A robot arm's shoulder shaft leaves its gear housing and needs a second bearing further out, close to the arm. This part carries it. Twenty are needed a year.

Datum: the shaft's axis, and the housing's front face as zero.

- **Housing:** 80 mm bore; M10 threads at (±61, −38) and (±45, 98) across and up.
- **Bearing:** tapered roller, 80 mm outside, from 65 to 85 mm out, with its cage standing out behind. An 80 mm seal follows, up to 91 mm.
- **Shaft:** 57 mm thick between the bearings.
- **Arm:** turns from 99 mm outward.
- **Turntable below:** 66 mm under the axis, M10 screws at ±58 mm across, 14 and 54 mm out.
- **Cover plate above:** 118 mm over the axis, M6 screws 10 and 55 mm to one side, 72 mm out.
- **Load:** about 4.5 kN radial at peak. Outdoor use.

The bearing must line up with the housing's bore, so this block plugs into it with a spigot 5 mm long and 0.05 mm under size. Four long M10 screws pull the two together, their heads bearing 26 mm below the outer face, clear of the arm.

I mill it from 6061-T6. It fills the space from turntable to cover plate, 184 mm high and 91 mm deep, so both screw straight to it.

The outer bore is 80 mm and 26 mm deep, for bearing and seal. Behind it, 73 mm over 5 mm clears the cage and leaves a shoulder for the outer ring. A 66 mm bore passes the shaft.

A window, 124 × 37 mm and 58 mm deep, lies between the shaft and the upper screws and saves 0.7 kg. It stops 33 mm short of the outer face, so the bearing sits in full metal.

CAD program (CadQuery, mm):

```python
"""Bearing block. Carries the shoulder's outer bearing, beside the worm housing.

z runs outward along the shaft from the middle of the gear housing's worm wheel, so the housing's front face is at z = 48; y is up.
"""

import cadquery as cq

CLEAR = {3: 3.4, 4: 4.5, 5: 5.5, 6: 6.6, 8: 9, 10: 11, 12: 13.5}
HEAD = {3: 5.5, 4: 7, 5: 8.5, 6: 10, 8: 13, 10: 16, 12: 18}
BEARINGS = {"6205": (25, 52, 15), "6206": (30, 62, 16), "6207": (35, 72, 17), "32010": (50, 80, 20), "32008": (40, 68, 19),
            "7204": (20, 47, 14), "7006": (30, 55, 13), "7005": (25, 47, 12), "7201": (12, 32, 10),
            "61810": (50, 65, 7), "3301": (12, 37, 19)}  # bore, outside, width
PLAY = 0.05  # comes off a shaft or spigot that slides into its bore
LEAD_IN = 0.5
front, half, low, high = 48, 72, -66, 118
front_bearing = "32010"
LONG_FRONT = 139  # the block's outer face, from the middle of the worm wheel
SEAL_ROOM = 6
FACE_SCREWS = [(-61, -38), (61, -38), (-45, 98), (45, 98)]
FOOT_X = 58
BLOCK_FEET = (62, 102)
ROOF_X = (10, 55)
BLOCK_ROOF = 120

_, outside, width = BEARINGS[front_bearing]
shoulder = LONG_FRONT - SEAL_ROOM - width

carrier = (
    cq.Workplane("XY", origin=(0, (low + high) / 2, front))
    .rect(2 * half, high - low)
    .extrude(LONG_FRONT - front)
    .edges("|Z")
    .fillet(2)
)
spigot = cq.Workplane("XY", origin=(0, 0, front - 5)).circle((outside - PLAY) / 2).extrude(5)
carrier = carrier.union(spigot)

# The bore, with the bearing's seat and a lead-in at its mouth
bore = (
    cq.Workplane("XZ")
    .polyline([
        (0, front - 5),
        (66 / 2, front - 5),
        (66 / 2, shoulder - 5),
        ((outside - 7) / 2, shoulder - 5),  # room for the bearing's cage
        ((outside - 7) / 2, shoulder),
        (outside / 2, shoulder),
        (outside / 2, LONG_FRONT - LEAD_IN),
        (outside / 2 + LEAD_IN, LONG_FRONT),
        (0, LONG_FRONT),
    ])
    .close()
    .revolve(360, (0, 0), (0, 1))
)
carrier = carrier.cut(bore)

pocket = (
    cq.Workplane("XY", origin=(0, (48 + 85) / 2, front))
    .rect(2 * 62, 85 - 48)
    .extrude(58)
    .edges("|Z")
    .fillet(12)
)
carrier = carrier.cut(pocket)

# Holes for ISO 4762 screws whose heads bear on the floor
carrier = (
    carrier.copyWorkplane(cq.Workplane("XY", origin=(0, 0, LONG_FRONT)))
    .pushPoints(FACE_SCREWS)
    .cboreHole(CLEAR[10], HEAD[10] + 1, LONG_FRONT - (front + 65))
)

feet = (
    cq.Workplane("XZ", origin=(0, low, 0))
    .pushPoints([(x, z) for x in (-FOOT_X, FOOT_X) for z in BLOCK_FEET])
    .circle(10 / 2)
    .extrude(-19)
)
roof = (
    cq.Workplane("XZ", origin=(0, high, 0))
    .pushPoints([(x, BLOCK_ROOF) for x in ROOF_X])
    .circle(6 / 2)
    .extrude(13)
)
carrier = carrier.cut(feet).cut(roof)

result = carrier
```
